An indexing head is lined up on a machine table by two keys under its base. We need the key.

- The base has a groove 16 mm wide and 5 mm deep. At each key's place it has an M6 thread on the groove's centre line. It is 13 mm deep at the rear key; at the front key the base is thinner, and the thread runs right through after 10 mm.
- The table's T-slot is 16 mm wide, with straight walls for at least 8 mm below the surface.
- The two keys sit 84 mm apart. Users move them to a second, identical groove when they mount the head the other way up, so they must come off with a hand key.
- If the table bolts slip, a cut of 2,000 N at the chuck puts up to 5,100 N sideways on one key.
- Coolant and chips are always present.
- 1,200 a year.

The key has to fit two 16 mm grooves at once, half its height in each. I make it 10 mm high, so 5 mm stands in the base and 5 mm in the table, and 15.98 mm wide, for 0.02 mm of play.

The key is 24 mm long. Less its chamfers, each half presents 23 × 4.5 = 104 mm² to the groove wall. The 5,100 N side load then gives 49 MPa, which suits an iron table.

One M6 cap screw holds it. The counterbore is 11 mm across and leaves 3.5 mm under the head, so the 6 mm head ends 0.5 mm below the key's face. Beside it there is still 2.5 mm of steel each way, and 2 mm at the chamfered face.

I mill it from flat C45 bar, harden it against burrs from repeated moving, and grind only the two sides, since they alone locate. Blackening gives some protection from coolant.

All the outer edges have a 0.5 mm chamfer. Left sharp, they would cut fingers, catch on the way into the slot and ride on any radius in the groove's corners, with only 0.01 mm to spare each side.

CAD program (build123d, mm):

```python
"""Locating key."""

from build123d import *

CLEAR = {4: 4.5, 5: 5.5, 6: 6.6, 8: 9, 10: 11, 12: 12.5}
SUNK = {5: 10, 6: 11, 8: 14, 10: 17}


def up(z):
    return Pos(0, 0, z)


KEY_W = 16
KEY_H = 10
KEY_L = 24
KEY_GRIP = 3.5
EDGE = 0.5  # chamfer of the outer edges: spares fingers and clears the grooves' corners


def rod(d, z0, z1, *places, mode=Mode.ADD):
    with Locations(*places or [(0, 0)]), Locations(up((z0 + z1) / 2)):
        Cylinder(d / 2, abs(z1 - z0), mode=mode)


def hole(d, z0, z1, *places):
    rod(d, z0, z1, *places, mode=Mode.SUBTRACT)


def sunk(d, seat, z0, z1, *places):
    """Holes from z0 to z1 for cap screws, counterbored from z1 to the seat."""
    hole(CLEAR[d], z0, z1, *places)
    hole(SUNK[d], seat, z1, *places)


with BuildPart() as part:
    with BuildSketch():
        Rectangle(KEY_W - 0.02, KEY_L)
    extrude(amount=KEY_H)
    chamfer(part.edges(), EDGE)
    sunk(6, KEY_GRIP, 0, KEY_H)

result = part.part
```
